A robot's tool axis has a countershaft below a carrier and its motor above. Design the carrier, which also tensions the belt. Datum: countershaft axis, on the carrier's underside.

1. It rests on posts with M4 threads at (-31, 33.7), (-31, -70.7), (31, 36) and (31, -73), and adjusts ±2 mm along x.
2. The upper bearing, 32 mm outside, rises 6.5 mm above the datum and must centre the bearing housing. That hangs below, on three M4 screws from above on a 46 mm circle, the first toward +y.
3. The motor's supports take M4 screws from above at (±30, -48.7) and (±30, -58.7).
4. A 19 mm pulley hub dips to z = 3.3 at (0, -53.7).
5. The belt pulls 330 N toward -x, 39.5 mm below the datum.
6. An M4 screw at y = 22.5 pushes forward against a face ahead.
7. Room: x = ±44; y = -77 to 40 in front, -80 to 43 behind.
8. 1,200 a year.

The belt's pull tries to tip the carrier with 330 x 39.5 = 13,000 N mm. Over the 62 mm between front and rear posts that is 210 N, or about 105 N a screw, which four M4 screws hold easily. So a plain plate is enough.

The bearing sets its thickness. In 8 mm of 6061, a 32 mm seat 6.5 mm deep leaves a 1.5 mm lip with a 28 mm hole. The lip stops the outer ring, and the seat centres the housing through the bearing itself, with no separate spigot.

A 26 mm hole clears the dipping pulley hub. The plate is 78 mm long and 115 to 120 mm wide, about 1 mm inside the room at its front corners. Its 5 mm slots give 2 mm of travel each way, and the tension screw's thread goes into the front edge.

The outline and the two large holes are laser cut. Bearing seat, slots and screw holes are then milled.

The model, in CadQuery:

```python
"""J4 slide. Carries the countershaft below and the J4 motor above; the upper bearing centres the cartridge on it."""

import math
import cadquery as cq


def sin(degrees):
    return math.sin(math.radians(degrees))


def cos(degrees):
    return math.cos(math.radians(degrees))


def tan(degrees):
    return math.tan(math.radians(degrees))


def bolt_circle(d, count, start=0, centre=(0, 0)):
    return [(centre[0] + d / 2 * cos(start + 360 * k / count), centre[1] + d / 2 * sin(start + 360 * k / count)) for k in range(count)]


def both_sides(*points):
    return [(x, side * y) for x, y in points for side in (1, -1)]


class Belt:
    """An endless GT belt round a large pulley on the origin and a small one that lies toward heading."""

    def __init__(self, pitch, teeth, width, large, small, heading):
        self.pitch = pitch
        self.teeth = teeth
        self.width = width
        self.large = large
        self.small = small
        self.heading = heading

    def radius(self, teeth):
        return teeth * self.pitch / (2 * math.pi)

    @property
    def centres(self):
        r1, r2, span = self.radius(self.large), self.radius(self.small), self.teeth * self.pitch / 2
        for _ in range(40):
            a = math.asin((r1 - r2) / span)
            span = (self.teeth * self.pitch - math.pi * (r1 + r2) - 2 * a * (r1 - r2)) / (2 * math.cos(a))
        return span

    def small_at(self, large_at):
        return large_at[0] + self.centres * cos(self.heading), large_at[1] + self.centres * sin(self.heading)


OUTER_L = 250
CLEARANCE = {3: 3.4, 4: 4.5, 5: 5.5, 6: 6.6, 8: 9}
THREAD_DEPTH = {3: 9, 4: 13, 5: 13, 6: 16}  # of blind holes
LEAD_IN = 0.5
PLATE_T = 8
J4_BELT = Belt(3, 167, 20, 72, 24, 6)  # pulls 305 N at the peak torque, and may pull 400; 11 teeth in mesh
J4_MOTOR_BELT = Belt(3, 91, 9, 80, 20, -90)  # pulls 100 N, and may pull 180
NOSE_X = -243
NOSE_R = 52
WAIST_X = -75
HALF_W = 65
FLANK = math.degrees(math.atan2(HALF_W, WAIST_X - NOSE_X) - math.asin(NOSE_R / math.hypot(HALF_W, WAIST_X - NOSE_X)))
POST_IN = 10.5


def half_width(x):
    return HALF_W - max(WAIST_X - x, 0) * tan(FLANK)


def posts(*places):
    return both_sides(*[(x, round(half_width(x) - POST_IN, 1)) for x in places])


J4_SLIDE_SCREWS = posts(-105, -43)
SHAFT_AT = (-OUTER_L, 0)
COUNTER_AT = J4_BELT.small_at(SHAFT_AT)
J4_AT = J4_MOTOR_BELT.small_at(COUNTER_AT)
SLOT_W = 5
SLOT_TRAVEL = 2
SLIDE_EAR = 5.5  # from a slot to its plate's edge: a plate that floats on its screws stays clear of the cover
J4_SLIDE_X = (-113, -35)
PLATE_EDGE = 4
JACK_Y = 41
CARTRIDGE_MOUTH = 28
CARTRIDGE_SCREWS = bolt_circle(46, 3, 90)
BALL_BEARING = (12, 32, 10)
BEARING_RISE = 6.5
J4_STANDOFF_SCREWS = both_sides((0, 5))
J4_HUB_ROOM = 26
J4_STANDOFFS = [(-30, 0), (30, 0)]
J4_PLATE_SCREWS = [(x, y) for x, _ in J4_STANDOFFS for _, y in J4_STANDOFF_SCREWS]


def shifted(points, by):
    return [(x + by[0], y + by[1]) for x, y in points]


def slide_corners(span, screws):
    """The centres of the corner rounds of a plate that lies on four posts and slides along x to tension its belt."""
    (front, back), near, far = span, screws[0][1] + SLIDE_EAR, screws[-2][1] + SLIDE_EAR
    return [(x + way * PLATE_EDGE, side * (y - PLATE_EDGE))
        for x, way, y, side in ((front, 1, near, -1), (back, -1, far, -1), (back, -1, far, 1), (front, 1, near, 1))]


def from_axis(points, axis):
    return shifted(points, (-axis[0], -axis[1]))


J4_SLIDE_SLOTS = from_axis(J4_SLIDE_SCREWS, COUNTER_AT)
J4_ON_SLIDE, JACK_AT = from_axis([J4_AT, (J4_SLIDE_X[0], JACK_Y)], COUNTER_AT)
J4_SLIDE_TAPS = shifted(J4_PLATE_SCREWS, J4_ON_SLIDE)

bearing_seat = (
    cq.Workplane("XZ")
    .polyline([
        (0, 0),
        (BALL_BEARING[1] / 2 + LEAD_IN, 0),
        (BALL_BEARING[1] / 2, LEAD_IN),
        (BALL_BEARING[1] / 2, BEARING_RISE),
        (0, BEARING_RISE),
    ])
    .close()
    .revolve(360, (0, 0), (0, 1))
)

jack_tap = cq.Workplane("YZ", origin=(*JACK_AT, PLATE_T / 2)).circle(4 / 2).extrude(THREAD_DEPTH[4])

plate = (
    cq.Workplane("XY")
    .polyline(from_axis(slide_corners(J4_SLIDE_X, J4_SLIDE_SCREWS), COUNTER_AT))
    .close()
    .offset2D(PLATE_EDGE)
    .extrude(PLATE_T)
    .faces(">Z")
    .workplane(origin=(0, 0, 0))
    .pushPoints([(0, 0)])
    .hole(CARTRIDGE_MOUTH)
    .pushPoints([J4_ON_SLIDE])
    .hole(J4_HUB_ROOM)
    .pushPoints(J4_SLIDE_SLOTS)
    .slot2D(2 * SLOT_TRAVEL + SLOT_W, SLOT_W)
    .cutBlind(-PLATE_T)
    .pushPoints(CARTRIDGE_SCREWS)
    .hole(CLEARANCE[4])
    .pushPoints(J4_SLIDE_TAPS)
    .hole(4)
    .cut(bearing_seat)
    .cut(jack_tap)
)

result = plate
```
